- Work table of a dispensing robot. Customers bolt fixtures of up to 180 x 140 mm to it, in any arrangement, and change them often.
- It rides on a carriage with two upright cheeks. Datum: the carriage's middle, at the cheeks' top. The cheeks are centred ±68 mm across, 8 mm wide and 85 mm long.
- Each cheek has M4 threads ±30 mm along it, and a 4 mm dowel at its middle that stands 4 mm proud.
- Load 6 kg, anywhere on the table, at up to 500 mm/s.
- A second table runs alongside, 270 mm from centre to centre.
- Between the cheeks the table runs over a fixed cover, 122 mm wide, whose top lies 9 mm below the cheeks' top.
- Glue drips on it and is scraped off. Yearly need: 400.

The table is 200 x 160 mm, which leaves a rim of 10 mm round a fixture of 180 x 140 mm. The rim has no threads for clamps: the outermost lie ±85 mm across and ±60 mm along, under such a fixture, so it must be bolted down through holes of its own. At 200 mm across, the table leaves 70 mm to its neighbour.

Stiffness does not set the thickness. With 60 N in the middle of the 136 mm between the cheeks, a 10 mm plate sags only 0.003 mm. The screws set it: their heads must lie below the surface, in counterbores 4.4 mm deep, and 10 mm leaves 5.6 mm under them. A 6 mm plate would leave 1.6 mm. The thicker plate also gives the fixture threads 10 mm of length, which suits screws that are changed often. Twenty M4 holes lie in five columns and four rows, clear of the table's own screws. They go right through, and the three inner columns lie over the cover: a fixture's screw there must reach less than 19 mm below the table's top, or it jams against the cover.

Two reamed holes from below, 4.03 mm wide and 5 mm deep, slip over the dowels, so a table goes back where it was. I mill it from 6061 plate, face both sides, tumble it and leave it bare.

The model, in FreeCAD:

```python
"""Table."""

import FreeCAD as App
import Part
from FreeCAD import Vector

UP = Vector(0, 0, 1)
DOWN = Vector(0, 0, -1)
BOTH = (-1, 1)


def four(x, y):
    """The corners of a rectangle about the origin."""
    return [(i * x, j * y) for i in BOTH for j in BOTH]


def row(count, pitch):
    """Even steps about zero."""
    return [(k - (count - 1) / 2) * pitch for k in range(count)]


CLEAR = {3: 3.4, 4: 4.5, 5: 5.5, 6: 6.6}
CAP_HEAD = {3: 5.5, 4: 7, 5: 8.5, 6: 10}
DOWEL_D = 4
DOWEL_L = 10
DOWEL_IN = 6
DOWEL_FREE = 4.03
CHEEK_X = 68
TABLE_SIZE, TABLE_HOLES = (200, 160, 10), four(CHEEK_X, 30)
TABLE_DOWELS = [(s * CHEEK_X, 0) for s in BOTH]
TABLE_GRID = [(x, y) for x in (-85, -45, 0, 45, 85) for y in row(4, 40)]


def level(z, points, way=UP):
    return [(Vector(x, y, z), way) for x, y in points]


def drill(places, d, depth):
    return [Part.makeCylinder(d / 2, depth, p, way * -1) for p, way in places]


def ream(places, d, through=0):
    """For dowels: blind, or through a wall."""
    return drill(places, d, through or (DOWEL_IN + 1 if d < DOWEL_D else DOWEL_L - DOWEL_IN + 1))


def counterbore(places, m, depth, sunk):
    return drill(places, CLEAR[m], depth) + drill(places, CAP_HEAD[m] + 1, sunk)


w, l, t = TABLE_SIZE
part = Part.makeBox(w, l, t, Vector(-w / 2, -l / 2, 0))
part = part.makeFillet(3, [e for e in part.Edges if abs(e.CenterOfMass.z - t / 2) < 0.001])

holes = counterbore(level(t, TABLE_HOLES), 4, t, 4.4)
holes += drill(level(t, TABLE_GRID), 4, t)
holes += ream(level(0, TABLE_DOWELS, DOWN), DOWEL_FREE)
for hole in holes:
    part = part.cut(hole)

result = part.removeSplitter()
Part.show(result)
```
